Lower spring arm of a hand clamp for 300 mm wafers. Datum: x from the jaw's front corners, z from the handle's underside.

- Wafer: centre x −131.4, underside z 8.1; back contact in its outer 15 mm only. The arm stops its rim.
- Upper jaw: 5 mm band along the rim to y ±46, z 10.2 unloaded; rear edge from (11.8, 46) to (13, 37.5), then sloping back to the leaf.
- Upper arm: 23 wide, seated at z 12 from x 93.5 to 150; key 7.7 x 18.7 x 2.5 deep at x 100.5; M4 screw at x 138, tip z 3.4.
- Shared peg eye: 19.5 x 11.5, corners R4, x 116.
- M6 post at x 32, tip z 7, M6 x 6 set screw below; the upper leaf's hole there is 11.6.
- Latching lifts the post 1.4 mm at most, with 50 N at the jaws.
- 140 °C, water, isopropanol; no metal, no standing water.
- 2,000 a year.

The arm must be spring, wafer seat and handle at once, without metal and at 140 °C. Unfilled PEEK is chosen for this, but whether it stays spring enough when latched at that heat is still open. Injection moulding avoids milling it from a 19 mm thick blank.

The leaf is 7 mm deep with a 3 mm top wall, cored from below so that water runs out. With the post lifted 1.4 mm and 50 N at the jaw, its root sees about 24 MPa, against a yield strength of about 45 at 140 °C. PEEK's glass transition is only just above, at about 143 °C, so a leaf kept latched at that heat creeps and the jaws lose grip; how much is still to be tested.

Two pins at y ±40.5 stop the rim. They rise to z 16.2, well past the open upper jaw, and clear its rear edge by about 0.5 mm. The lip is 1.3 mm thick at its front and relieved by 0.4 mm in the middle; a ledge still backs the whole upper band.

The post's boss rises to z 19 and gives 12 mm of thread. The tail is cored from the seam, its front pocket takes the key, and three floor windows drain it. Both screw holes are cored small, then drilled and tapped.

The model, in CadQuery:

```python
"""Lower arm. cored: by how much the two tapped holes leave the mould smaller."""

import math
import cadquery as cq

DRAFT = 1
WALL, RIB = 3, 2
PLAY = 0.3
SOFT_R = 1.5
RIM_R = 0.8
FLOOR_R = 0.6  # inside the corings
LENGTH, WIDTH, HEIGHT = 150, 23, 22
CORNER_R = 3
SEAM_Z = 12
ROOT_X = 93.5
EYE_X, EYE = 116, (19.5, 11.5, 4)
EYE_WALL = 1.7
KEY_X = 100.5
KEY = (8, WIDTH - 2 * RIB, 2)
DRAINS, DRAIN_W = [(KEY_X, 6), (130.7, 4.5), (145, 4)], 17  # (x, length): windows to rinse and dry the tail
JAW_Y, HOLLOW = 46, 4
TAIL_CORNER = (LENGTH, WIDTH / 2, CORNER_R)
LOWER_PLAN = [(0, JAW_Y, 2), (17, JAW_Y, 3), (24.5, WIDTH / 2, 17), TAIL_CORNER]
LOWER_ROOM = [(16, 31, 1), (27.5, 8, 16), (93, 8, 1)]
WAFER_R = 150
LAND_Z = 8.1
BITE, BEVEL_W = 5, 0.4  # the band of the rim that is pinched, and the wafer's edge, which stays free
LEDGE_ANGLE = 15
RELIEF_W, RELIEF_H, RELIEF_ANGLE = 56, 0.4, 35
LIP_T, LIP_ANGLE = 1.3, 20
PIN_X, PIN_Y, PIN_H = 14.7, 40.5, 8.5
PIN_D, PIN_TAPER, PIN_ROOT_R = 3.2, 3, 0.3
LUG_X, LUG_L, LUG_H = 62.5, 4, 1.2
WAFER_X = PIN_X - math.sqrt((WAFER_R + PIN_D / 2) ** 2 - PIN_Y**2)
LEAF_Z = 7
DECK_Z = LAND_Z - RELIEF_H
BLEND_R = 60
LOWER_BELOW = [(-1, 6.2), (12, 3.9), (34, 0), (LENGTH + 1, 0)]
LOWER_ABOVE = [(-1, LAND_Z), (22, LAND_Z), (38, LEAF_Z), (ROOT_X, LEAF_Z)]
SCREW_X = 138
SCREW_D = 4
SCREW_PITCH = 0.7
POST_X = 32
POST_D = 6
POST_PITCH = 1
BOSS_WALL = 2.5
POST_BOSS_Z = 19
TAPPED = [(POST_X, POST_BOSS_Z, POST_D, POST_PITCH), (SCREW_X, SEAM_Z, SCREW_D, SCREW_PITCH)]


def plan(half, hollow=0):
    """An outline that is symmetric about X, with a straight or hollow front edge."""
    points = [(x, -y) for x, y, _ in half] + [(x, y) for x, y, _ in reversed(half)]
    outline = cq.Workplane("XY").polyline(points)
    if hollow:
        outline = outline.threePointArc((points[0][0] + hollow, 0), points[0])
    face = cq.Face.makeFromWires(outline.close().val())
    for x, y, radius in half:
        corners = [v for v in face.Vertices() if math.dist((v.X, abs(v.Y)), (x, y)) < 0.01]
        face = face.fillet2D(radius, corners)
    return face.outerWire()


def drafted(outline, height, taper=DRAFT):
    """A solid that rises or falls from an outline and narrows by the taper."""
    inset = abs(height) * math.tan(math.radians(taper))
    end = outline.offset2D(-inset, "intersection")[0].moved(cq.Location((0, 0, height)))
    return cq.Workplane(obj=cq.Solid.makeLoft([outline, end]))


def rounded(length, width, radius):
    """A rectangle with round corners."""
    return cq.Sketch().rect(length, width).vertices().fillet(radius)


def beyond(line, z):
    """All that lies between a blended side line and the level z, across the whole jaw."""
    back = line[-1][0] + abs(z - line[-1][1]) * math.tan(math.radians(DRAFT))
    side = cq.Workplane("XZ", origin=(0, 2 * JAW_Y, 0))
    outline = side.polyline(line + [(back, z), (line[0][0], z)]).close().val()
    face = cq.Face.makeFromWires(outline)
    bends = [v for v in face.Vertices() if any(math.dist((v.X, v.Z), p) < 0.01 for p in line[1:-1])]
    return side.newObject([face.fillet2D(BLEND_R, bends)]).extrude(4 * JAW_Y)


def rim(part, way):
    """The edges round the faces that look up (1) or down (-1)."""
    found = [e for f in part.faces().vals() if f.normalAt().z * way > 0.9 for e in f.Edges()]
    return [e for e in found if sum(e.isSame(other) for other in found) == 1]


def ramp(z, angle):
    """The room ahead of a land at the level z: from the bite's inner edge it rises at the angle, or falls."""
    edge, run = WAFER_R - BITE, 1 / math.tan(math.radians(angle))
    cone = cq.Workplane(obj=cq.Solid.makeCone(edge + run, edge - run, 2))
    return cone.rotate((0, 0, 0), (0, 0, 1), 180).translate((WAFER_X, 0, z - 1))


cored = 0

lip_r = (JAW_Y**2 + HOLLOW**2) / (2 * HOLLOW)
lip_run = 1 / math.tan(math.radians(LIP_ANGLE))

post_foot = cq.Wire.makeCircle(POST_D / 2 + BOSS_WALL, cq.Vector(POST_X, 0, 0), cq.Vector(0, 0, 1))
room = (
    drafted(plan(LOWER_ROOM), LAND_Z)
    .cut(drafted(post_foot, LAND_Z, -DRAFT))
    .cut(beyond(LOWER_ABOVE, HEIGHT).translate((0, 0, -WALL)))
)
room = room.newObject(rim(room, 1)).fillet(FLOOR_R)

# The middle of the lip is relieved, as far as the ledge that backs the upper land
relief_top = RELIEF_W / 2 + RELIEF_H
relief_bottom = relief_top - 2 * RELIEF_H / math.tan(math.radians(RELIEF_ANGLE))
relief = (
    cq.Workplane("YZ")
    .polyline([
        (-relief_bottom, LAND_Z - RELIEF_H),
        (relief_bottom, LAND_Z - RELIEF_H),
        (relief_top, LAND_Z + RELIEF_H),
        (-relief_top, LAND_Z + RELIEF_H),
    ])
    .close()
    .extrude(POST_X)
    .intersect(ramp(LAND_Z, -LEDGE_ANGLE))
)

arm = (
    drafted(plan(LOWER_PLAN, HOLLOW), -HEIGHT)
    .translate((0, 0, SEAM_Z))
    .cut(beyond(LOWER_BELOW, -HEIGHT))
)

# Hanging eye
eye = cq.Workplane("XY", origin=(EYE_X, 0, 0)).placeSketch(rounded(*EYE)).extrude(SEAM_Z, taper=DRAFT)
arm = arm.cut(eye)
arm = arm.newObject(rim(arm, -1)).fillet(SOFT_R)

# Step down to the leaf
arm = arm.cut(beyond(LOWER_ABOVE, HEIGHT))
arm = arm.newObject([e for e in rim(arm, 1) if e.Center().x < ROOT_X - 1]).fillet(RIM_R)

# Lugs on the leaf's edges, clear of the upper leaf in use
lugs = (
    cq.Workplane("XY", origin=(LUG_X, 0, LEAF_Z - LUG_H))
    .rarray(1, WIDTH - PLAY - WALL, 1, 2)
    .placeSketch(rounded(LUG_L, WALL, 1))
    .extrude(2 * LUG_H, taper=DRAFT)
    .faces(">Z")
    .edges()
    .fillet(RIM_R)
)
arm = arm.union(lugs)

# Relief, the deck behind the land, and the bevel under the lip
deck_r = WAFER_R - BEVEL_W
deck_x = WAFER_X + math.sqrt(deck_r**2 - (LENGTH / 2) ** 2)
deck = (
    cq.Workplane("XY", origin=(0, 0, DECK_Z))
    .moveTo(POST_X, -LENGTH / 2)
    .lineTo(POST_X, LENGTH / 2)
    .lineTo(deck_x, LENGTH / 2)
    .threePointArc((WAFER_X + deck_r, 0), (deck_x, -LENGTH / 2))
    .close()
    .extrude(WALL)
)
bevel = (
    cq.Workplane(obj=cq.Solid.makeCone(lip_r + (LAND_Z - LIP_T) * lip_run, lip_r - LIP_T * lip_run, LAND_Z))
    .rotate((0, 0, 0), (0, 0, 1), 180)
    .translate((HOLLOW - lip_r, 0, 0))
)
arm = arm.cut(relief).cut(deck).cut(bevel)

# The leaf is cored from below, so that no liquid stands behind the wafer; the tail from the seam
arm = arm.cut(room)
tail = plan([(x, WIDTH / 2 - RIB, RIM_R) for x in (KEY_X - KEY[0] / 2, LENGTH - RIB)])
eye_wall = plan([
    (EYE_X + side * (EYE[0] / 2 + EYE_WALL), EYE[1] / 2 + EYE_WALL, EYE[2] + EYE_WALL) for side in (-1, 1)
])
tail_room = (
    drafted(tail, WALL - SEAM_Z)
    .cut(drafted(eye_wall, WALL - SEAM_Z, -DRAFT))
    .faces("<Z")
    .edges()
    .fillet(FLOOR_R)
    .translate((0, 0, SEAM_Z))
)
arm = arm.cut(tail_room)
for x, length in DRAINS:
    drain = cq.Workplane("XY", origin=(x, 0, WALL)).placeSketch(rounded(length, DRAIN_W, SOFT_R))
    arm = arm.cut(drain.extrude(-WALL, taper=DRAFT))

# Tapped bosses for post and screw
for (x, top, d, _), foot in zip(TAPPED, (LEAF_Z, WALL)):
    boss = cq.Workplane("XY", origin=(x, 0, foot)).circle(d / 2 + BOSS_WALL).extrude(top - foot, taper=DRAFT)
    bore = cq.Workplane("XY", origin=(x, 0, top)).circle((d - cored) / 2).extrude(-top, taper=DRAFT if cored else 0)
    arm = arm.union(boss).cut(bore)

# The wafer's stop pins, which bar the whole height of the open mouth
pins = (
    cq.Workplane("XY", origin=(0, 0, DECK_Z))
    .pushPoints([(PIN_X, -PIN_Y), (PIN_X, PIN_Y)])
    .circle(PIN_D / 2)
    .extrude(PIN_H, taper=PIN_TAPER)
    .faces(">Z")
    .edges()
    .fillet(RIM_R)
)
arm = arm.union(pins)
roots = [
    e
    for e in arm.edges().vals()
    if abs(e.Center().z - DECK_Z) < 0.01
    and math.dist((e.Center().x, abs(e.Center().y)), (PIN_X, PIN_Y)) < PIN_D / 2
]
arm = arm.newObject(roots).fillet(PIN_ROOT_R)

result = arm
```
